- Passes the force of a coil spring into the idler axle of a rubber track.
- The axle offers a milled flat, 50 mm along the axle but only 17.3 mm wide. An M12 screw stands square in its middle and runs down the spring's axis.
- The spring is 48 mm outside, of 5 mm wire, with ground ends. It must stay centred on the screw.
- Force: up to 720 N in use, and 830 N when the idler is drawn back to change the track.
- The spring holds the part in place; it is fitted loose on the bench.
- Wet and muddy. Yearly need: 400.

The spring is far wider than the flat, so most of its end coil hangs over the flat's two edges. The seat has to bridge that. At 830 N about 305 N lies beyond each edge, on a lever of 8.4 mm: 2.6 N m. A 4 mm flange is 45 mm wide there and sees about 21 MPa, little for 6061-T6, and aluminium doesn't rust in the wet.

It is a plain turned piece. The flange has the spring's own 48 mm diameter, so the whole ground end is supported. A pilot of 37 mm, 4 mm high, enters the 38 mm inside of the coil with half a millimetre of play all round. The 12.3 mm bore slips over the screw, which centres the seat without any other fixing. The edges of both end faces, outside and at the bore, are broken by 0.3 mm. The flange's rim on the spring's side is drawn square and is only deburred.

CAD program (CadQuery, mm):

```python
"""Spring seat."""

import cadquery as cq

EDGE_BREAK = 0.3  # chamfer at the seat's two end faces, outside and at the bore
CLEAR = {3: 3.4, 4: 4.5, 5: 5.5, 6: 6.6, 8: 9, 12: 12.3}  # holes for screws and axles
IDLER_SPRING_D = 48
SPRING_PILOT_D, SPRING_PILOT_H, SPRING_SEAT_T = 37, 4, 4

result = (
    cq.Workplane("XY")
    .circle(IDLER_SPRING_D / 2)
    .extrude(SPRING_SEAT_T)
    .faces(">Z")
    .workplane()
    .circle(SPRING_PILOT_D / 2)
    .extrude(SPRING_PILOT_H)
    .faces(">Z")
    .workplane()
    .hole(CLEAR[12])
    .faces("<Z or >Z")
    .edges()
    .chamfer(EDGE_BREAK)
)
```
